In a miniature servo gearbox, a fixed 1.18 mm gear pin has to stand directly above the motor's pinion, and this part holds its foot. With the datum on the deck under the pin and y toward the output, the pin starts at z 2.7 and takes 6 N sideways there; its gear rests at z 4.5 and hangs down round the support as a cup, 5.5 mm inside and flared to 6.7 mm at its rim at z 1.9, with teeth 10 mm across. Underneath turn the motor pinion, 3.2 mm across at y −0.9 up to z 1.8, and a wheel 12.1 mm across at y 6.15, z 0.3 to 1.5. The deck, between walls 12.7 mm apart, is 1.1 mm thick and lies 0.4 mm above the motor's face, with 1.8 mm holes at (±4.3, −1), one slightly slotted, and housing posts press down at z 2.4, y 1.1, beyond x ±5.3; the yearly need is 30,000.

The pin needs a seat above two moving gears and inside a third, so the shape is a roof on two legs. I mould it in PBT-GF30, which forms the room beneath and the pin seat without machining.

The room is 3.8 mm wide at the deck, 0.3 mm clear of the pinion on each side there and 0.2 mm at the pinion's top, and is cut away in front for the wheel's rim. Its roof is at z 2.1, leaving 0.6 mm under the pin. Above that, a cone narrows from 5.5 to 2.8 mm inside the gear's cup. The 1.17 mm seat grips the pin over 1.5 mm past its lead-in, so 6 N gives about 3.4 MPa.

A foot 12.4 mm wide spreads the tipping load. It stays 1.5 mm high, 0.4 mm below the gear's teeth. Two pegs of 1.82 mm press into the deck, and pads at the ends stand 0.04 mm too high, so the housing posts crush them and clamp the foot without play.

The model, in CadQuery:

```python
"""Pin bridge. The origin is on the deck, under the short pin."""

import math
import cadquery as cq

WALL = 1
DECK_TOP = 16.8
ROOT_R = 0.3
LEAD_IN = 0.3
SEAT_MOUTH = 0.2
SEAT_PRESS = 0.02
PIN_PRESS = 0.01


class Gear:
    def __init__(self, module, teeth, shift, backlash=0, trim=0):
        self.module = module
        self.teeth = teeth
        self.shift = shift
        self.backlash = backlash
        self.trim = trim


FINE_MODULE, OUTPUT_MODULE = 0.3, 0.4  # 0.3 is the finest hob
SHIFT = 0.4  # contact ratios of the three pairs below: 1.29, 1.35 and 1.39
MOTOR_PINION, FIRST_WHEEL = Gear(FINE_MODULE, 8, SHIFT, trim=0.02), Gear(FINE_MODULE, 39, -SHIFT, 0.06)
SECOND_PINION, THIRD_WHEEL = Gear(FINE_MODULE, 9, SHIFT), Gear(FINE_MODULE, 32, -SHIFT, 0.04)
THIRD_PINION, OUTPUT_WHEEL = Gear(OUTPUT_MODULE, 10, SHIFT), Gear(OUTPUT_MODULE, 32, -SHIFT, 0.03)


def centres(a, b):
    return a.module * (a.teeth + b.teeth) / 2


def tip_d(gear):
    return gear.module * (gear.teeth + 2 + 2 * gear.shift) - gear.trim


OUTPUT_Y = 7.5
LONG_PIN_Y = OUTPUT_Y - centres(THIRD_PINION, OUTPUT_WHEEL)
SHORT_PIN_Y = LONG_PIN_Y - centres(SECOND_PINION, THIRD_WHEEL)
MOTOR_Y = LONG_PIN_Y - centres(MOTOR_PINION, FIRST_WHEEL)
SHORT_BORE = 1.2
BORE_PLAY = 0.02
SHORT_PIN_D = SHORT_BORE - BORE_PLAY
SHORT_PIN_Z = 19.5
GEAR_GAP = 0.4
FIRST_FACE = 1.2
FIRST_Z = 17.1
SECOND_Z = FIRST_Z + FIRST_FACE + GEAR_GAP
CUP_DEPTH = 2.6
BRIDGE_D, BRIDGE_TOP_D, BRIDGE_ROOF_Z, BRIDGE_ROOM = 5.5, 2.8, 18.9, 0.3
BRIDGE_SPAN, BRIDGE_FRONT, BRIDGE_BACK, BRIDGE_FOOT_H = 12.4, 2, -3.9, SECOND_Z - GEAR_GAP - DECK_TOP
PEG_X = 4.3
PEG_Y = -1
PEG_D = 1.8
PEG_L = 1.3
CLAMP_X, CLAMP_Y, CLAMP_Z, CLAMP_CRUSH = 5.3, 1.1, 19.2, 0.04


def bridge_window():
    """The room under the bridge's roof, for the rim of the first wheel and the motor pinion; it opens past the roof's rim at the back."""
    roof, gap = BRIDGE_ROOF_Z - DECK_TOP, tip_d(MOTOR_PINION) + 2 * BRIDGE_ROOM
    draft = roof * math.tan(math.radians(3))
    lower, upper = [
        cq.Sketch().rect(width, width + BRIDGE_ROOM).vertices().fillet(0.6)
        for width in (gap, gap - 2 * draft)
    ]
    window = (
        cq.Workplane("XY", origin=(0, MOTOR_Y - SHORT_PIN_Y, 0))
        .placeSketch(lower, upper.moved(cq.Location(cq.Vector(0, 0, roof))))
        .loft()
    )
    rim_r = tip_d(FIRST_WHEEL) / 2 + BRIDGE_ROOM
    rim = (
        cq.Workplane("XZ", origin=(0, LONG_PIN_Y - SHORT_PIN_Y, 0))
        .polyline([(0, 0), (rim_r + draft, 0), (rim_r, roof), (0, roof)])
        .close()
        .revolve()
    )
    return window.union(rim)


roof, top = BRIDGE_ROOF_Z - DECK_TOP, SECOND_Z + CUP_DEPTH - DECK_TOP
pad_w, seat_r = BRIDGE_SPAN / 2 - CLAMP_X, (SHORT_PIN_D - PIN_PRESS) / 2

foot = (
    cq.Workplane("XY", origin=(0, (BRIDGE_FRONT + BRIDGE_BACK) / 2, 0))
    .rect(BRIDGE_SPAN, BRIDGE_FRONT - BRIDGE_BACK)
    .extrude(BRIDGE_FOOT_H)
    .edges("|Z")
    .fillet(ROOT_R)
)
# Two pads outside the second wheel; the top case's posts crush their ridges
pads = (
    cq.Workplane("XY", origin=(0, 0, BRIDGE_FOOT_H))
    .pushPoints([(side * (CLAMP_X + pad_w / 2), CLAMP_Y) for side in (-1, 1)])
    .rect(pad_w, WALL)
    .extrude(CLAMP_Z + CLAMP_CRUSH - DECK_TOP - BRIDGE_FOOT_H)
)
bridge = foot.union(pads).faces(">Z").edges("|X").chamfer(LEAD_IN)

column = (
    cq.Workplane("XZ")
    .polyline([(0, 0), (BRIDGE_D / 2, 0), (BRIDGE_D / 2, roof), (BRIDGE_TOP_D / 2, top), (0, top)])
    .close()
    .revolve()
)
bridge = bridge.union(column).cut(bridge_window())

pegs = (
    cq.Workplane("XY")
    .pushPoints([(side * PEG_X, PEG_Y) for side in (-1, 1)])
    .circle((PEG_D + SEAT_PRESS) / 2)
    .extrude(-PEG_L)
)
bridge = bridge.union(pegs).faces("<Z").edges().chamfer(LEAD_IN)

seat_z = SHORT_PIN_Z - DECK_TOP
seat = (
    cq.Workplane("XZ")
    .polyline([(0, seat_z), (seat_r, seat_z), (seat_r, top - LEAD_IN), (seat_r + SEAT_MOUTH, top), (0, top)])
    .close()
    .revolve()
)

result = bridge.cut(seat)
```
